Your part carries the load of a 5 kN jack, pushing or pulling, and must not run back when the drive stops. It slides 74 mm and never turns: the machine guides the load, and so holds the screw through the fitting on top.

Datum is the fixed steel face it lands on when retracted, with a 19 mm hole through it; heights are positive upward. Below lie a bronze guide, 17.97 mm bore, from -3 to -16, and a turning bronze nut, Tr 18x4 with a 14 mm bore, from -17 to -56. The screw is wound in from above through both.

At full lift a separate M12 steel collar on its lower end must meet a fixed face at -56.5. The guard tube is closed at -144. The load fitting on top is tapped M12, 16 mm deep. An overrun at either end puts 17.5 kN on the stop there. Annual quantity is 1,500.

Holding the load depends on the thread: atan(4 / (π × 16)) is a 4.5° lead, below a friction angle of about 6°. The screw is C45, turned and thread-cut from bar, then polished for the bronze.

Winding it in from above means nothing below the head may exceed the 17.9 mm thread. The 22 mm head forms the upper stop, and the lower one is a collar on an M12 tail stud. The tail's shoulder is at -130.5, 74 mm below the stop face at -56.5. The tip ends at -142, 2 mm short of the tube's end.

The load sits on an 18 mm shoulder with a 14.5 mm stud. Both studs have a 9.5 mm relief at the root, the weakest section: 5,000 / 70.9 mm² = 71 MPa above at working load and 247 MPa below in an overrun, against a yield of about 410 in cold-drawn bar. A groove under the head lets the threading tool run out.

CAD program (build123d, mm):

```python
"""Lifting screw, drawn retracted. The brief's datum is at z = 63 (COLLAR_TOP); z is upward."""

from math import ceil, radians, tan
from build123d import *

EDGE = 0.5  # usual chamfer
CENTRE_D = 3  # 60 degree centre holes
LOWER_FOOT = 6.5
COLLAR_TOP = 63
TR_D, TR_PITCH, TR_ANGLE = 18, 4, 30
TR_ROOT = 13.5
TR_GAP = 1.4
SCREW_D = TR_D - 0.1  # 4h; runs in the bush, which closes 0.03 when pressed in
STROKE, OVERTRAVEL = 70, 2  # the machine's limit switches act in the overtravel
TRAVEL = STROKE + 2 * OVERTRAVEL
TAIL = LOWER_FOOT - TRAVEL  # the stop collar's shoulder
HEAD_D = 22  # the head lands on the fixed steel face
RUN_OUT_D, RUN_OUT_Z, HEAD_FOOT = 13.2, 55.5, 60.5  # the groove under the head
TR_CONE = (SCREW_D - RUN_OUT_D) / 2  # 45 degree ends of the thread
STUD_M = 12
STUD_FOOT = 66
STUD_TOP = 80.5
STUD_TIP, HEAD_CONE = 1.1, (HEAD_D - TR_D) / 2
STUD_NECK_D, STUD_NECK_L = 9.5, 2.5
STOP_L = 11.5
SPIGOT_END = TAIL - STOP_L


def turned(*profile):
    """A body of revolution about z, from (diameter, z) corners."""
    with BuildPart(mode=Mode.PRIVATE) as body:
        with BuildSketch(Plane.XZ):
            Polygon(*[(d / 2, z) for d, z in profile], align=None)
        revolve(axis=Axis.Z)
    return body.part


def centre_hole(d):
    """A 60 degree cone, down from z = 0."""
    return turned((0, 0), (d, 0), (0, -d / 2 / tan(radians(30))))


def thread_gap(root, mouth, gap, angle, lead):
    """One turn of a right-hand thread's gap, starting on +x at z = 0."""
    wide = gap + abs(mouth - root) * tan(radians(angle / 2))
    with BuildPart(mode=Mode.PRIVATE) as turn:
        with BuildLine():
            path = Helix(lead, lead, root / 2)
        with BuildSketch(Plane.XZ):
            Polygon((root / 2, -gap / 2), (mouth / 2, -wide / 2), (mouth / 2, wide / 2), (root / 2, gap / 2), align=None)
        sweep(path=path, is_frenet=True)
    return turn.part


def thread_turns(low, high, pitch, starts=1):
    """The heights at which turns begin, to cover low to high."""
    return [k * pitch for k in range(int(low // pitch) - starts, ceil(high / pitch) + 1)]


def stud(length):
    """An M12 stud with its relief, up from z = 0."""
    return turned((0, 0), (STUD_NECK_D, 0), (STUD_NECK_D, STUD_NECK_L), (STUD_M, STUD_NECK_L), (STUD_M, length - STUD_TIP), (STUD_M - 2 * STUD_TIP, length), (0, length))


with BuildPart() as screw:
    add(turned((0, TAIL), (RUN_OUT_D, TAIL), (SCREW_D, TAIL + TR_CONE), (SCREW_D, RUN_OUT_Z - TR_CONE), (RUN_OUT_D, RUN_OUT_Z), (0, RUN_OUT_Z)))
    gap = thread_gap(TR_ROOT, TR_D + 0.4, TR_GAP, TR_ANGLE, TR_PITCH)
    for z in thread_turns(TAIL, RUN_OUT_Z, TR_PITCH):
        add(Pos(0, 0, z) * gap, mode=Mode.SUBTRACT)
    add(turned((0, RUN_OUT_Z), (RUN_OUT_D, RUN_OUT_Z), (RUN_OUT_D, HEAD_FOOT), (SCREW_D - 2 * EDGE, HEAD_FOOT), (SCREW_D, HEAD_FOOT + EDGE),
               (SCREW_D, COLLAR_TOP), (HEAD_D, COLLAR_TOP), (HEAD_D, STUD_FOOT - HEAD_CONE), (TR_D, STUD_FOOT), (0, STUD_FOOT)))
    add([Pos(0, 0, STUD_FOOT) * stud(STUD_TOP - STUD_FOOT), Location((0, 0, TAIL), (180, 0, 0)) * stud(STOP_L)])
    with Locations(Location((0, 0, SPIGOT_END), (180, 0, 0))):
        add(centre_hole(CENTRE_D), mode=Mode.SUBTRACT)

result = screw.part
```
